A robot joint's motor shaft drives a planetary gear at its front and carries rotor, brake hub and encoder pinion behind. Positions run rearward from the front bearing's front face.
- Front ball bearing 6 x 13 x 5, at 0; the shaft slides into it.
- Three planets at 6.1 to 15.1: 40 teeth, module 0.5, 20°, axes 15 mm off centre, teeth 0.01 mm thin. Mesh play: 0.02 mm.
- Seal for a 12 mm track, at 21.2 to 24.2; the gear end is pushed through it.
- Rotor boss at 24.7 to 30.1, brake hub at 30.1 to 37.1: 10 mm bores with 3 mm keyways in line. Neither may creep.
- Rear ball bearing 8 x 16 x 5, pressed on, from 39.2.
- Encoder pinion: 5 mm bore from 47.8, set screw at 51.4, magnet from 53.2.
- 6.2 N m peak, 1,320 rpm.
- 1,500 a year.

The planets' position calls for a sun of 20 teeth with roots on 8.75 mm. That leaves little wall for a separate gear, so gear and shaft are one piece. Each mesh carries 6,170/(3 x 5) = 411 N, and the teeth bend with 411/(9 x 0.5 x 0.32) = 285 MPa. Hence 31CrMoV9, turned, hobbed, nitrided and ground.

Behind the teeth a neck of 8.6 mm lets the hob run out before the seal track. It sees 16 x 6,170/(π x 8.6³) = 49 MPa in shear.

The teeth measure 11 mm over the tips and pass the 12 mm seal lip. Journal, teeth and track have 30° lead-ins at their front ends.

Rotor and hub are pressed on 10.03 and 10.02 mm seats, between the track's shoulder and a circlip groove. One 12 mm key seat serves both. The front journal is 5.99 mm, to slide. A flat at the rear end takes the pinion's set screw, and the shaft stops 0.4 mm before the magnet.

The model, in CadQuery:

```python
"""Sun shaft."""

from math import acos, cos, degrees, pi, radians, sin, tan
import cadquery as cq


def polar(radius, angle):
    return radius * cos(radians(angle)), radius * sin(radians(angle))


def height(steps, count=None):
    """Turned faces are lists of (diameter, length), from the bottom up: the height of the first so many."""
    return sum(length for _, length in steps[:count])


EDGE = 0.2
LEAD_IN = (0.4, 0.7)  # 30 degrees, where pieces meet unseen
K5 = 0.005
G6 = 0.01
MODULE, PRESSURE_ANGLE = 0.5, 20
SUN_TEETH = 20
BACKLASH = 0.01
RING_W = 10
FRONT_BEARING = (6, 13, 5)
REAR_BEARING = (8, 16, 5)
SEAL = (12, 18, 3)
SHAFT_D = 10
ROTOR_IN = [(81, 4.7), (SHAFT_D, 5.4)]
KEY_W = 3
KEY_L = 12
KEY_SHAFT = 1.8
HUB_TEETH = 40
HUB_OUT = [(MODULE * (HUB_TEETH + 2), 4), (18, 3)]
PINION_BORE, FLAT_X, FLAT_L = 5, 2, 3
SUN_OUT = [(FRONT_BEARING[0] - G6, 5), (8, 0.5), (MODULE * (SUN_TEETH + 2), RING_W), (8.6, 5.5), (SEAL[0], 3.7),
           (SHAFT_D + 0.03, ROTOR_IN[1][1]), (SHAFT_D + 0.02, height(HUB_OUT)), (9.6, 1.1), (SHAFT_D - 0.03, 1),
           (REAR_BEARING[0] + K5, 5.4), (7.8, 3.2), (PINION_BORE - 0.025, 5)]
SUN_LEADS = (0, 2, 4)
KEY_AT = height(SUN_OUT, 5) + 0.2 + KEY_L / 2


def stairs(steps, leads=()):
    """The (radius, z) outline of a turned face from the bottom up, its outer corners chamfered; leads numbers the faces that have a lead-in."""
    points, z = [], 0
    for i, (d, length) in enumerate(steps):
        for other, at, way in ((i - 1, z, 1), (i + 1, z + length, -1)):
            proud = other in (-1, len(steps)) or d - steps[other][0] > 4 * EDGE
            across, along = LEAD_IN if max(i, other) in leads else (EDGE, EDGE)
            points += [(d / 2 - across, at), (d / 2, at + way * along)][::way] if proud and length > 2 * EDGE else [(d / 2, at)]
        z += length
    return points


def flank(teeth, backlash, addendum=1, dedendum=1.25):
    """(radius, degrees off the tooth's middle) along an involute flank, from root to tip."""
    pitch = MODULE * teeth / 2
    base, root, tip = pitch * cos(radians(PRESSURE_ANGLE)), pitch - dedendum * MODULE, pitch + addendum * MODULE

    def involute(r):
        angle = acos(min(1, base / r))
        return tan(angle) - angle

    half = (pi * MODULE / 2 - backlash) / (2 * pitch) + involute(pitch)
    start = max(root, base)
    return [(r, degrees(half - involute(r))) for r in sorted({root, start, (start + pitch) / 2, pitch, (pitch + tip) / 2, tip})]


def tooth_gaps(teeth, backlash, z):
    side = flank(teeth, backlash)
    (root, foot), (tip, _), step = side[0], side[-1], 360 / teeth
    gaps = cq.Workplane("XY", origin=(0, 0, z)).circle(MODULE * teeth).moveTo(*polar(root, -foot))
    for i in range(teeth):
        middle = step * i
        rise = [polar(r, middle - a) for r, a in side]
        fall = [polar(r, middle + a) for r, a in reversed(side)]
        gaps = (
            gaps.lineTo(*rise[1])  # radial under the base circle
            .spline(rise[2:], includeCurrent=True)
            .threePointArc(polar(tip, middle), fall[0])
            .spline(fall[1:-1], includeCurrent=True)
            .lineTo(*fall[-1])
            .threePointArc(polar(root, middle + step / 2), polar(root, middle + step - foot))
        )
    return gaps.close()


shaft = (
    cq.Workplane("XZ")
    .polyline([(0, 0), *stairs(SUN_OUT, SUN_LEADS), (0, height(SUN_OUT))])
    .close()
    .revolve(360, (0, 0), (0, 1))
)
shaft = shaft.cut(tooth_gaps(SUN_TEETH, BACKLASH, height(SUN_OUT, 2)).extrude(RING_W))

keyway = (
    cq.Workplane("YZ", origin=(SHAFT_D / 2 - KEY_SHAFT, 0, KEY_AT))
    .slot2D(KEY_L, KEY_W, 90)
    .extrude(KEY_W)
)
shaft = shaft.cut(keyway)

# for the pinion's set screw
flat = (
    cq.Workplane("XY", origin=(FLAT_X, 0, height(SUN_OUT) - FLAT_L))
    .box(PINION_BORE, PINION_BORE, FLAT_L, centered=(False, True, False))
)
result = shaft.cut(flat)
```
